The lid of a pool robot is held shut at its front by a latch that one finger lifts. Design the latch; 60,000 are needed a year.

Datum: the pivot axis at mid-width; x rearward, z up, in mm.

- Pivot: two 3 × 16 pins, centred at y ±30, through 3.2 mm holes in lid lugs 4.4 wide.
- Catches: two pockets in the body, 14 wide, at y ±54, x −17 to −6.7, floor at z −21. Behind each, a ledge's underside lies at z −15, with room under it, 10 wide, to x −4.
- Spring: upper end at x 25, z 3.5; 7 outside, 5.6 inside; pushes up.
- Opening in the lid's skin: 127 wide, x −32 to 1.7. The skin is at z 6.7 over the pivot, rises 0.1 per mm rearward, and is crowned across at radius 900. Behind the opening its underside is at z 6.7 at x 25. Under the latch, the lid's floor starts at x −4, behind the hooks; it is at z −6.3 below the pivot and also rises 0.1 per mm rearward.
- Travel: 12°.
- Pressing the lid down with 30 N must engage it.
- Wet, chlorinated, sunny.

Pivots, hooks and a sliding lead-in in one piece suit acetal, injection moulded: it slides well and springs back. Plain acetal chalks and cracks in the sun, so it must be a UV-stabilised copolymer with carbon black; a pool's few ppm of chlorine attack that only slowly.

A 2.5 mm plate, 126 mm wide, continues the skin's crown, with a lip under its front edge for the finger. Forked cheeks straddle the lugs and grip the pins in 2.94 mm holes. An 18 mm wide tail runs back over the spring, with a small peg inside the coil, and stops under the skin.

Two hooks, 3.2 mm thick, hang into the pockets and reach about 2 mm under the ledges. Their faces lie 1.2 mm below. Lifting the front edge swings them forward; they come free at about 7.5°, having risen 0.74 mm. That leaves 0.46 mm, or 0.36 mm when the pins lift by the 0.1 mm that the lugs' holes allow. Faces only 0.8 mm below would rise 0.76 mm; the 0.04 mm left is less than the pins' lift, so the hooks could catch on the ledges, both opening and shutting. The hooks' feet hang 1.3 mm clear of the pockets' floors.

Ramps at 35° under the hooks cam the latch aside as the lid shuts. With 15 N a hook, the side force is 15 × tan 35° = 10.5 N. On a 20 mm lever it bends the hook's root with 12 MPa.

The part in build123d (millimetres):

```python
"""Latch. Lifting its front edge draws the hooks forward out of the body's pockets; the spring lies under its tail.
Built in its place in the robot: the pivot axis, the brief's datum, stands at x = -83, z = 241."""

import math
from build123d import *

ADD, CUT, KEEP = Mode.ADD, Mode.SUBTRACT, Mode.INTERSECT
WALL = 3
DRAFT = 1
PIN_DRAFT = 0.5
PIN_D = 3
TRAY_PLANE = (243, 0.1)
DECK_Z = 229
LUG_T = 4.4
LUG_R = 3.2
CROWN, CROWN_R, INSERT_T, INSERT_FRONT = (256, 0.1), 900, 2.5, -115
LATCH_X = -82
LATCH_HALF = 63
HOOK_X = -90
HOOK_Y = 54
LATCH_PIVOT, LATCH_LUG_Y, LATCH_SPRING, SPRING_Z = (-83, 241), 30, (-58, 0), (228, 244.5)
HOOK_RAMP = 4.2  # the lead-in runs on under the hook's foot, which comes down on an arc from behind its pocket


def height(plane, x):
    return plane[0] + plane[1] * x


def oblong(x, y, r=0, grow=0):
    with BuildSketch() as outline:
        with Locations(((x[0] + x[1]) / 2, (y[0] + y[1]) / 2)):
            size = abs(x[1] - x[0]) + 2 * grow, abs(y[1] - y[0]) + 2 * grow
            RectangleRounded(*size, r + grow) if r and r + grow > 0 else Rectangle(*size)
    return outline.sketch


def shape(points, r=0):
    area = sum(a[0] * b[1] - a[1] * b[0] for a, b in zip(points, [*points[1:], points[0]]))
    with BuildSketch() as outline:
        Polygon(*(points if area > 0 else points[::-1]), align=None)
        if r:
            fillet(outline.vertices(), r)
    return outline.sketch


def disc(at, d):
    with BuildSketch() as outline:
        with Locations(at):
            Circle(d / 2)
    return outline.sketch


def pad(outlines, z0, z1, mode=ADD, draft=DRAFT, on=Plane.XY):
    """Extrudes outlines from z0 to z1; the draft narrows them toward z1."""
    faces = [face for outline in (outlines if isinstance(outlines, list) else [outlines]) for face in outline.faces()]
    faces = [on.offset(z0) * (face if face.normal_at().Z * (z1 - z0) > 0 else -face) for face in faces]
    return extrude(faces, amount=abs(z1 - z0), taper=draft, mode=mode)


def peg(spots, z0, z1, d, mode=ADD, draft=DRAFT, on=Plane.XY):
    """Round bosses or cored holes, d across at z0; the draft narrows them toward z1."""
    far = d / 2 - abs(z1 - z0) * math.tan(math.radians(draft))
    with Locations(*[on.location * Location((x, y, (z0 + z1) / 2), (180 * (z1 < z0), 0, 17)) for x, y in spots]):
        return Cone(d / 2, far, abs(z1 - z0), mode=mode) if draft else Cylinder(d / 2, abs(z1 - z0), mode=mode)


def across(profile, y0, y1, mode=ADD, draft=0):
    """Extrudes a side view, as (x, z) points or an outline, from y0 to y1."""
    return pad(shape(profile) if isinstance(profile, list) else profile, -y0, -y1, mode, draft, Plane.XZ)


def lug(profile, axis, y0, y1):
    """An ear from y0 to y1: a knuckle round the axis, and the side view that joins it to its piece."""
    across(disc(axis, 2 * LUG_R) + shape(profile), y0, y1)


def sides(y0, y1):
    return (y0, y1), (-y1, -y0)


def fork(y):
    """The two cheeks, on each side, of a fork round the lug at y."""
    return *sides(y + LUG_T / 2 + 0.4, y + LUG_T / 2 + 4), *sides(y - LUG_T / 2 - 4, y - LUG_T / 2 - 0.4)


def sloping(foot, angle):
    """A plane through (x, z) that rises to the rear; its x runs up the slope."""
    a = math.radians(angle)
    return Plane((foot[0], 0, foot[1]), (math.cos(a), 0, math.sin(a)), (-math.sin(a), 0, math.cos(a)))


def plane_of(plane, lift=0):
    return sloping((0, plane[0] + lift), math.degrees(math.atan(plane[1])))


def wide(half):
    return -half, half


def crown(by):
    """What lies under the crowned face of the lid's skin, sunk by so much."""
    with BuildPart() as vault:
        with BuildSketch(Plane(plane_of(CROWN).origin, (0, 1, 0), plane_of(CROWN).x_dir).offset(-150)):
            with BuildLine():
                sag = 140 ** 2 / 2 / CROWN_R
                ThreePointArc((-140, -sag - by), (0, -by), (140, -sag - by))
                Polyline((140, -sag - by), (140, -60), (-140, -60), (-140, -sag - by))
            make_face()
        extrude(amount=300)
    return vault.part


(px, pz), catch, end = LATCH_PIVOT, DECK_Z - WALL - 1.2, LATCH_SPRING[0] + 5.5  # the hooks' faces rise by 0.74 before they clear the ledges, and the pins can lift by 0.1
tail = [(px - 6, 7.85), (end, 7.85), (end, 10.4), (LATCH_X - 0.75, 10.4), (LATCH_X - 0.75, 11.5), (px - 9, 11.5), (px - 9, 10)]  # x, and height over the lid's floor (TRAY_PLANE)
tip, foot = HOOK_X + 2.4, catch - 3.5
with BuildPart() as fittings:
    pad([oblong((HOOK_X - 3.2, HOOK_X), (y - 5, y + 5)) for y in wide(HOOK_Y)], 248, foot, draft=PIN_DRAFT)
    for y0, y1 in sides(HOOK_Y - 4.5, HOOK_Y + 4.5):
        across(oblong((HOOK_X - 1, tip), (foot, catch)), y0, y1)
    across([(tip, catch - 0.6), (tip - HOOK_RAMP, foot), (tip, foot)], -LATCH_HALF, LATCH_HALF, CUT)
    pad(oblong((INSERT_FRONT + 0.6, INSERT_FRONT + 3), wide(LATCH_HALF - 3)), 248, 238.5)
    for y0, y1 in fork(LATCH_LUG_Y):
        lug([(px - LUG_R, pz), (px + 0.2, pz), (px + 0.2, pz + 8), (px - LUG_R - 1, pz + 8)], LATCH_PIVOT, y0, y1)
    add(crown(INSERT_T / 2), mode=KEEP)
with BuildPart() as latch:
    pad(oblong((INSERT_FRONT + 0.2, LATCH_X - 0.7), wide(LATCH_HALF), 6.5) + oblong((INSERT_FRONT + 0.2, LATCH_X - 12), wide(LATCH_HALF), 2.5), 236, 252, draft=PIN_DRAFT)
    add(crown(0), mode=KEEP)
    add(crown(INSERT_T), mode=CUT)
    add(fittings.part)
    across([(x, height(TRAY_PLANE, x) + up) for x, up in tail], -9, 9)
    peg([LATCH_SPRING], SPRING_Z[1] + 1.5, SPRING_Z[1], 8)
    peg([LATCH_SPRING], SPRING_Z[1] + 1, SPRING_Z[1] - 2.5, 4.4, draft=8)
    across(disc(LATCH_PIVOT, PIN_D - 0.06), 15, 45, CUT)
    across(disc(LATCH_PIVOT, PIN_D - 0.06), -45, -15, CUT)

result = latch.part
```
